- Ends a drone's water lance with a threaded, sealed connection. One goes on each end of the tube: the hose elbow screws into one, the front lance section into the other.
- The tube is 23 mm outside with a 1 mm wall, and never leaves the sleeve.
- Both mating pieces have a male M20 x 1.5 thread that reaches 13.4 mm from its shoulder. They seal on a flat rubber washer, 14 x 20 x 2 mm, which should be squeezed by 0.4 mm when the shoulder seats.
- Their water passage is 14 mm.
- Pressure is 5 bar in use, with surges to 10 bar.
- The front section is unscrewed by hand for transport, outdoors and with wet gloves.
- 400 a year.

Everything here is round about one axis, so I turn it from 6061 bar, 28 mm across and 35 mm long.

The tube is bonded into a socket 18 mm deep and 23.3 mm across, which leaves 0.15 mm all round for adhesive. At 10 bar the water pushes with at most 426 N, and the bond's 1,300 mm² see 0.33 MPa.

A 2 mm web with a 14 mm passage stops the tube on one side and seats the washer on the other. From the web to the mouth is 15 mm. The 13.4 mm thread therefore leaves 1.6 mm for the washer, which is the squeeze asked for, and the shoulder stops anyone overdoing it.

A relief, 20.4 mm across and 3.5 mm wide, lets the thread run out and gives the washer room. Outside, the sleeve stays a plain cylinder, so its grip in wet gloves has to be tried.

The model, in CadQuery:

```python
"""Coupler sleeve. Bonded on the tube at z = 0; M20 x 1.5 at the other end, with a flat seal."""

import cadquery as cq

TUBE_GLUE_GAP = 0.3
LANCE_D = 23
COUPLER_D, COUPLER_L, COUPLER_SOCKET, COUPLER_WEB = 28, 35, 18, 2
WATER_D = 14

SEAL_Z = COUPLER_SOCKET + COUPLER_WEB
COUPLER_RELIEF = (20.4, 3.5)

r, tube_r, relief = COUPLER_D / 2, (LANCE_D + TUBE_GLUE_GAP) / 2, COUPLER_RELIEF[0] / 2

# (radius, z) points, turned about z
result = (
    cq.Workplane("XZ")
    .polyline([
        (tube_r + 0.4, 0),
        (r - 0.5, 0),
        (r, 0.5),
        (r, COUPLER_L - 1.5),
        (r - 1.5, COUPLER_L),
        (10, COUPLER_L),
        (10, SEAL_Z + COUPLER_RELIEF[1]),
        (relief, SEAL_Z + COUPLER_RELIEF[1]),
        (relief, SEAL_Z),
        (WATER_D / 2, SEAL_Z),
        (WATER_D / 2, COUPLER_SOCKET),
        (tube_r, COUPLER_SOCKET),
        (tube_r, 0.4),
    ])
    .close()
    .revolve(360, (0, 0, 0), (0, 1, 0))
)
```
